- Tells a sampler's controller that a slider is home, by breaking a light beam.
- It mounts on the slider's flat side cover, 66 mm high and 52 mm long. Two M3 screws pass through the cover 58 mm apart, one above the other, 8 mm from its rear edge. Datum: the midpoint between them.
- At home the beam is 67 mm behind the datum. The slider may run 18 mm further.
- The switch's fork has a 3.4 mm gap, centred 0.75 mm outside the cover's face. It is open upward, from 25 to 16 mm below the datum.
- Screw heads behind the switch reach up to 27 mm below the datum.
- No load but its own weight, at up to 0.4 m/s.
- Open samples below: no metal. Acid vapour.
- 1,000 a year.

A flat blade is enough, so it is laser cut from black acetal sheet. Black stops the beam, and plastic sheds no metal into the samples.

The gap and its centre settle the thickness: 1.5 mm sheet lying on the cover runs in the middle of the fork with 0.95 mm on each side.

The foot is a strip 66 x 14 mm that follows the cover's rear edge and goes under the two screws there. From it a tongue 15 mm high runs back and ends exactly 67 mm behind the screws, so its end meets the beam at home. The tongue's lower edge is 23 mm below the datum. That reaches 7 mm into the fork, stays 2 mm off its floor, and passes over the screw heads when the slider runs on.

The blade stands on edge, so its weight does not bend it toward the fork.

The part in CadQuery (millimetres):

```python
"""Y flag. x points up, y to the rear and z out from the cover's face; the midpoint between the screws is at (0, -18, 0)."""

import cadquery as cq

ARM_ROOT = 52
FLAG_T, SWITCH_T = 1.5, 6  # the beam of an optical switch lies in the middle of its thickness
SLIDER_X = (-62, -10)
SLIDER_Z = (-33, 33)
COVER_HOLES = [(x, z) for x in (-54, -18) for z in (-29, 29)]
CLEAR = {3: 3.4, 4: 4.5, 5: 5.5}


def shape(rect):
    """The sketch of a rounded rectangle."""
    u0, u1, v0, v1, r = rect
    return (
        cq.Sketch()
        .push([((u0 + u1) / 2, (v0 + v1) / 2)])
        .rect(u1 - u0, v1 - v0)
        .reset()
        .vertices()
        .fillet(r)
        .reset()
    )


x = COVER_HOLES[-1][0]
arm = cq.Workplane("XY").placeSketch(shape((-23, -8, x, ARM_ROOT - SWITCH_T / 2, 1))).extrude(FLAG_T)
flag = (
    cq.Workplane("XY")
    .placeSketch(shape((*SLIDER_Z, x - 6, SLIDER_X[1], 3)))
    .extrude(FLAG_T)
    .union(arm)
    .pushPoints([(z, x) for _, z in COVER_HOLES[2:]])
    .circle(CLEAR[3] / 2)
    .cutThruAll()
)

result = flag
```
